Two pivots of a robot's linkage have an open hub end that must be closed against dust and oil mist. The same part is to serve both.

- Hub bore 46.97 mm; the hub's face is at least 80 mm across. The face can take M4 threads, 8 mm deep.
- First pivot, depths below the face: a grease pipe, 10 mm across, ends on the axis at 2 mm. A lock nut, 38 mm across, starts at 11 mm.
- Second pivot: a shaft head, 46 mm across, fills the bore from 7 mm down.
- It carries no load, but is removed for greasing and sits where sleeves and cables brush past.
- Two per robot, so 600 a year.

Both hubs have to accept one cap, so the tighter limit of each counts. The second pivot leaves 7 mm of free bore, hence a spigot 6 mm long. The first has a pipe ending 2 mm below the face, so the spigot is a ring, open inside to 40 mm, and the pipe stands in it.

The spigot is 46.93 mm across, 0.04 mm under the bore, which centres the cap and leaves little gap for dust. The disc is 78 mm across and 4 mm thick, just inside the hub's edge, with a 1 mm chamfer.

Three M4 countersunk screws on a 64 mm circle lie flush, so nothing catches a cable.

It is a round part without load: 6061-T6, turned from bar with the spigot first, then anodised.

The model, in build123d:

```python
"""Pivot cap."""

import math
from build123d import *

def polar(r, angle, centre=(0, 0)):
    return (centre[0] + r * math.cos(math.radians(angle)), centre[1] + r * math.sin(math.radians(angle)))


def bolt_circle(d, count, start=0, centre=(0, 0)):
    return [polar(d / 2, start + 360 * k / count, centre) for k in range(count)]


CLEAR = {3: 3.4, 4: 4.5, 5: 5.5, 6: 6.6, 8: 9, 10: 11, 14: 15.5}
LEAD_IN = 0.5
SPIGOT_PLAY = 0.04
CUP_PRESS = 0.03
TAPER_D = 47
PIVOT_BORE = TAPER_D - CUP_PRESS
CAP_D, CAP_T, CAP_SPIGOT, CAP_RECESS = 78, 4, 6, 40
CAP_SCREWS = bolt_circle(64, 3)
CAP_SINK = 9


def on(points, z):
    """Places for holes or screws that go down from height z."""
    return [Pos(x, y, z) for x, y in points]


def half_section(*points):
    """The section of a turned piece, as (radius, z); a third number chamfers that corner."""
    with BuildSketch(Plane.XZ) as sketch:
        Polygon(*chamfered(points), align=None)
    return sketch.sketch


def chamfered(points):
    corners = []
    for k, (r, z, *size) in enumerate(points):
        for other in (points[k - 1], points[(k + 1) % len(points)]) if size else ():
            step = size[0] / math.dist((r, z), other[:2])
            corners.append((r + (other[0] - r) * step, z + (other[1] - z) * step))
        corners += [] if size else [(r, z)]
    return corners


CAP_SECTION = [(0, 0), (CAP_RECESS / 2, 0), (CAP_RECESS / 2, -CAP_SPIGOT), ((PIVOT_BORE - SPIGOT_PLAY) / 2, -CAP_SPIGOT, LEAD_IN), ((PIVOT_BORE - SPIGOT_PLAY) / 2, 0), (CAP_D / 2, 0), (CAP_D / 2, CAP_T, 1), (0, CAP_T)]

with BuildPart() as cap:
    revolve(half_section(*CAP_SECTION), Axis.Z)
    with Locations(*on(CAP_SCREWS, CAP_T)):
        CounterSinkHole(CLEAR[4] / 2, CAP_SINK / 2, counter_sink_angle=90)

result = cap.part
```
